- Pressure body of a portable bar bender: barrel for the ram, body for its pump. 3,000 a year; 380 bar, oil to 70 °C.
- y runs rearward on the axis. The head bears at y = 12, with a 60 mm spigot to y = 22 and thirteen M8 screws on a 94 mm circle, 25° apart, with a 60° gap at the bottom. Its spring room must drain to the reservoir.
- Ram: 60 mm piston, 65 mm stroke, rear stop at y = 107.
- Pump, y = 131: four 6 mm plungers at 90°. Their outer rims move from 18.5 to 21.5 mm off the axis; the last 1.6 mm delivers, past 4 mm ball valves. The shaft's nose has a 13 × 12 mm needle bearing.
- Reservoir: from y = 119, 68 mm pilot, four M5 on an 85 mm circle.
- Return valve: x = -46, y = 101; return port 15 mm below the pressure port, M5 screws at 22 × 38 mm.
- Relief valve: 3 mm ball, M8 × 1 screw from below.

This body has to hold 380 bar and carry the pump, the return valve and the relief valve. I turn it from tempered 42CrMo4 bar, then mill, drill and hone it. In one piece, there is no high-pressure joint between pump and barrel.

- **Outside, 106 mm:** the M8 threads reach 47 + 4 = 51 mm from the axis, which leaves 2 mm of steel. Each screw carries 107 / 13 = 8.2 kN on average.
- **Pump lugs:** four lugs, 13 mm wide, stand on the floor and leave 3.5 mm beside each plunger bore.
- **Inlets:** each slot ends 19.9 mm from the axis. The plunger uncovers 1.4 mm of it and delivers over the other 1.6 mm.
- **Delivery seats:** they lie 5 mm from the plunger bores, so little oil is trapped between.
- **Return way:** one 5 mm drilling runs the barrel's length. It joins the spring room, the return port and the reservoir.
- **Bore end:** the last 5.5 mm is 61 mm wide, so the hone can run out.

The part in CadQuery (millimetres):

```python
"""Cylinder. Tempered bar: the barrel, with the four lugs of the pump standing on its floor."""

import math
import cadquery as cq

PITCH = {3: 0.5, 4: 0.7, 5: 0.8, 6: 1.0, 8: 1.25, 10: 1.5}
PX = (1, 0, 0)
PY = (0, 1, 0)
NY = (0, -1, 0)
PZ = (0, 0, 1)
NZ = (0, 0, -1)
BARREL_D, FLANGE_T = 106, 12
FLANGE_PCD = 94
FLANGE_ANGLES = range(-150, 151, 25)
FLANGE_THREAD = (8, 13)
BORE = 60
FLOOR_Y, CYLINDER_END_Y, BARREL_STEP_Y, BARREL_REAR_D = 107, 119, 34, BARREL_D - 1
BARREL_LINE = (BARREL_REAR_D - 1, BARREL_STEP_Y + 0.5, 1)  # a fine groove behind the step: diameter, y, width
EDGE_BREAK = 0.3  # on the cut edges that a hand meets
RUN_OUT_D, RUN_OUT_L, FLOOR_R = BORE + 1, 5.5, 2.5  # where the hone ends, and the pressure port's drilling opens
GALLERY_R, GALLERY_ANGLE, GALLERY_D, GALLERY_NOTCH = 35.5, 245, 5, 6  # joins spring room, return valve and reservoir
PILOT_D, PLINTH_Y, LUG_W, LUG_IN_R, LUG_END_Y = 68, 124, 13, 11.5, 141.5
PUMP_Y = 131
PUMP_ANGLES = (0, 90, 180, 270)
PLUNGER_D = 6
INLET_R, INLET_W, INLET_L = 18.4, 3, 9  # a slot across half the bore; the plunger uncovers 1.4 of it
MOUTH_R, INLET_MOUTH, MOUTH_DEPTH = 22, (10, 13), 2  # spreads the inlet under the pump's inlet screen, which lies on the ends of the lugs
DELIVERY_R, DELIVERY_D = 21.8, 2.5
PLUG_R, PLUG_L, PLUG_NOSE, FINE_THREAD = 23.7, 10, 2, (8, 1)
DELIVERY_SEAT_Y = 123
RETAINER_D = 6
RETAINER_L = 6.5
DELIVERY_ROOM = (5, DELIVERY_SEAT_Y - FLOOR_Y - 0.75)
NOSE_BEARING = (9, 13, 12)
NOSE_SEAT = (NOSE_BEARING[1] - 0.015, NOSE_BEARING[2] + 1)
PLUG_SEAT_R, BAY_R = PLUG_R + 0.5, 3
SNAP_Y = 138.3
SNAP_D = 24.1
SNAP_GROOVE = (SNAP_D, SNAP_Y, 1.3)
MAGNET, MAGNET_AT, MAGNET_SUNK = (8, 3), (18, -18), 2
CASE_THREAD = (5, 12)
RELIEF_X = -12
RELIEF_Y = 113
RELIEF_SEAT_Z = -17.5
RELIEF_SEAT_D = 1.5
RELIEF_BORE = 6
RELIEF_FEED, RELIEF_OUTLET = (2.5, RELIEF_SEAT_Z + 3.5), (3, RELIEF_SEAT_Z - 3)  # diameter, z
ADJUSTER_Z = -32.5
ADJUSTER_L = 16
RELIEF_STEP_Z = ADJUSTER_Z - 4.5
RELIEF_FACE_Z = ADJUSTER_Z - ADJUSTER_L
RELIEF_FACE_D = 16
FLAT_X = -46
BLOCK_L = 34
VALVE_Y = 101
FLAT_Y = VALVE_Y - BLOCK_L / 2 - 0.5
BLOCK_SCREWS = [(y, z) for y in (-11, 11) for z in (-19, 19)]
BLOCK_THREAD = (5, 8.5)
RETURN_D = 5
POPPET_ROOM = (7.8, 11)
BLEED_D = 3.5
BLEED_Y = VALVE_Y + 2
CASE_SCREW_R = 42.5
CORNERS = (45, 135, 225, 315)
THREAD_RELIEF = 1.6
CAM_ROOM = [(NOSE_SEAT[0] / 2, PLINTH_Y - NOSE_SEAT[1]), (NOSE_SEAT[0] / 2, PLINTH_Y - 0.5), (NOSE_SEAT[0] / 2 + 0.2, PLINTH_Y), (LUG_IN_R, PLINTH_Y), (LUG_IN_R, LUG_END_Y - 0.5), (LUG_IN_R + 0.5, LUG_END_Y)]


def polar(r, angle, y):
    """The point r from the axis, at an angle from the top toward +x."""
    return cq.Vector(r * math.sin(math.radians(angle)), y, r * math.cos(math.radians(angle)))


def bore(at, along, d, depth):
    """A hole with a flat floor."""
    return cq.Workplane(obj=cq.Solid.makeCylinder(d / 2, depth, cq.Vector(at), cq.Vector(along)))


def drill(at, along, d, depth):
    """A hole that ends in a 118 degree point."""
    floor = cq.Vector(at) + cq.Vector(along) * depth
    return bore(at, along, d, depth).union(cq.Workplane(obj=cq.Solid.makeCone(d / 2, 0, 0.3 * d, floor, cq.Vector(along))))


def tap(at, along, d, depth):
    """A blind coarse thread, with its core hole two and a half pitches deeper."""
    core, floor = round(d - PITCH[d], 1), depth + 2.5 * PITCH[d]
    return drill(at, along, core, floor).union(bore(at, along, d, depth))


GALLERY, GALLERY_MOUTH = polar(GALLERY_R, GALLERY_ANGLE, 0), polar(GALLERY_R - 0.8, GALLERY_ANGLE, 0)

r, (fine_d, fine_pitch) = BARREL_D / 2, FINE_THREAD

# the rooms of one plunger: bore, plug's seat and thread, inlet, delivery valve
inlet = (
    cq.Workplane("XZ", origin=(0, LUG_END_Y, 0))
    .center(0, INLET_R)
    .slot2D(INLET_L, INLET_W)
    .extrude(LUG_END_Y - PUMP_Y)
)
mouth = (
    cq.Workplane("XZ", origin=(0, LUG_END_Y, 0))
    .center(0, MOUTH_R)
    .rect(*INLET_MOUTH)
    .extrude(MOUTH_DEPTH)
    .edges("|Y")
    .fillet(BAY_R)
)
element = (
    bore((0, PUMP_Y, LUG_IN_R - 2), PZ, PLUNGER_D, PLUG_R)
    .union(drill((0, PUMP_Y, r), NZ, fine_d - fine_pitch, r - PLUG_SEAT_R))
    .union(bore((0, PUMP_Y, PLUG_R + PLUG_NOSE), PZ, fine_d, PLUG_L))
    .union(inlet)
    .union(mouth)
    .union(bore((0, FLOOR_Y, DELIVERY_R), PY, DELIVERY_D, PUMP_Y - FLOOR_Y))
    .union(drill((0, FLOOR_Y, DELIVERY_R), PY, *DELIVERY_ROOM))
    .union(bore((0, FLOOR_Y, DELIVERY_R), PY, RETAINER_D, RETAINER_L + 1))
)

line_d, line_y, line_w = BARREL_LINE
cylinder = (
    cq.Workplane("XY")
    .moveTo(0, FLANGE_T)
    .lineTo(r - 0.4, FLANGE_T)
    .lineTo(r, FLANGE_T + 0.4)
    .lineTo(r, BARREL_STEP_Y)
    .lineTo(BARREL_REAR_D / 2, line_y)
    .lineTo(line_d / 2, line_y)
    .lineTo(line_d / 2, line_y + line_w)
    .lineTo(BARREL_REAR_D / 2 - EDGE_BREAK, line_y + line_w)
    .lineTo(BARREL_REAR_D / 2, line_y + line_w + EDGE_BREAK)
    .lineTo(BARREL_REAR_D / 2, CYLINDER_END_Y - 1.5)
    .tangentArcPoint((-1.5, 1.5))
    .lineTo(PILOT_D / 2 - 0.03, CYLINDER_END_Y)
    .lineTo(PILOT_D / 2 - 0.03, LUG_END_Y - 1)
    .lineTo(PILOT_D / 2 - 0.6, LUG_END_Y)
    .lineTo(0, LUG_END_Y)
    .close()
    .revolve(360, (0, 0, 0), (0, 1, 0))
)
barrel_bore = (
    cq.Workplane("XY")
    .moveTo(0, FLANGE_T)
    .lineTo(BORE / 2 + 0.8, FLANGE_T)
    .lineTo(BORE / 2, FLANGE_T + 2.5)
    .lineTo(BORE / 2, FLOOR_Y - RUN_OUT_L - 1.2)
    .lineTo(RUN_OUT_D / 2, FLOOR_Y - RUN_OUT_L)
    .lineTo(RUN_OUT_D / 2, FLOOR_Y - FLOOR_R)
    .tangentArcPoint((-FLOOR_R, FLOOR_R))
    .lineTo(0, FLOOR_Y)
    .close()
    .revolve(360, (0, 0, 0), (0, 1, 0))
)
cam_room = (
    cq.Workplane("XY")
    .polyline([(0, CAM_ROOM[0][1]), *CAM_ROOM, (0, CAM_ROOM[-1][1])])
    .close()
    .revolve(360, (0, 0, 0), (0, 1, 0))
)
snap_d, snap_y, snap_w = SNAP_GROOVE
cylinder = cylinder.cut(barrel_bore).cut(cam_room).cut(bore((0, snap_y, 0), PY, snap_d, snap_w))

# the oil stands between the lugs
bays = (
    cq.Workplane("XZ", origin=(0, PLINTH_Y, 0))
    .rarray(r + LUG_W, r + LUG_W, 2, 2)
    .rect(r, r)
    .extrude(-(LUG_END_Y - PLINTH_Y))
    .edges("|Y")
    .fillet(BAY_R)
)
cylinder = cylinder.cut(bays)
for angle in PUMP_ANGLES:
    cylinder = cylinder.cut(element.rotate((0, 0, 0), (0, 1, 0), angle))

cylinder = (
    cylinder
    .cut(bore((MAGNET_AT[0], PLINTH_Y, MAGNET_AT[1]), NY, MAGNET[0] + 0.2, MAGNET_SUNK))
    .cut(bore((GALLERY.x, FLANGE_T, GALLERY.z), PY, GALLERY_D, CYLINDER_END_Y - FLANGE_T))
    .cut(bore((GALLERY_MOUTH.x, CYLINDER_END_Y, GALLERY_MOUTH.z), PY, GALLERY_NOTCH, PLINTH_Y - CYLINDER_END_Y))
)

# flat for the valve block, with the poppet's room and the return port
flat = (
    cq.Workplane("XY")
    .box(FLAT_X + r, CYLINDER_END_Y - FLAT_Y, 2 * r, centered=False)
    .translate((-r, FLAT_Y, -r))
)
cylinder = (
    cylinder
    .cut(flat)
    .cut(bore((FLAT_X, VALVE_Y, 0), PX, *POPPET_ROOM))
    .cut(bore((FLAT_X, BLEED_Y, 0), PX, BLEED_D, -FLAT_X - BORE / 2))
    .cut(bore((FLAT_X, VALVE_Y, GALLERY.z), PX, RETURN_D, GALLERY.x - FLAT_X))
)

# relief valve
seat = (RELIEF_X, RELIEF_Y, RELIEF_SEAT_Z)
relief_face = (
    cq.Workplane("XY", origin=(RELIEF_X, RELIEF_Y + 5, RELIEF_FACE_Z))
    .slot2D(10 + RELIEF_FACE_D, RELIEF_FACE_D, 90)
    .extrude(-r)
)
cylinder = (
    cylinder
    .cut(bore(seat, NZ, RELIEF_BORE, r))
    .cut(bore(seat, PZ, RELIEF_SEAT_D, RELIEF_FEED[1] - RELIEF_SEAT_Z))
    .cut(drill((RELIEF_X, RELIEF_Y, -r), PZ, fine_d - fine_pitch, r + RELIEF_STEP_Z))
    .cut(bore((RELIEF_X, RELIEF_Y, RELIEF_STEP_Z - THREAD_RELIEF), NZ, fine_d, r))
    .cut(relief_face)
    .cut(drill((RELIEF_X, FLOOR_Y, RELIEF_FEED[1]), PY, RELIEF_FEED[0], RELIEF_Y - FLOOR_Y + 1))
    .cut(bore((RELIEF_X, PLINTH_Y, RELIEF_OUTLET[1]), NY, RELIEF_OUTLET[0], PLINTH_Y - RELIEF_Y))
)

for y, z in BLOCK_SCREWS:
    cylinder = cylinder.cut(tap((FLAT_X, VALVE_Y + y, z), PX, *BLOCK_THREAD))
for angle in FLANGE_ANGLES:
    cylinder = cylinder.cut(tap(polar(FLANGE_PCD / 2, angle, FLANGE_T), PY, *FLANGE_THREAD))
for angle in CORNERS:
    cylinder = cylinder.cut(tap(polar(CASE_SCREW_R, angle, CYLINDER_END_Y), NY, *CASE_THREAD))

result = cylinder
```
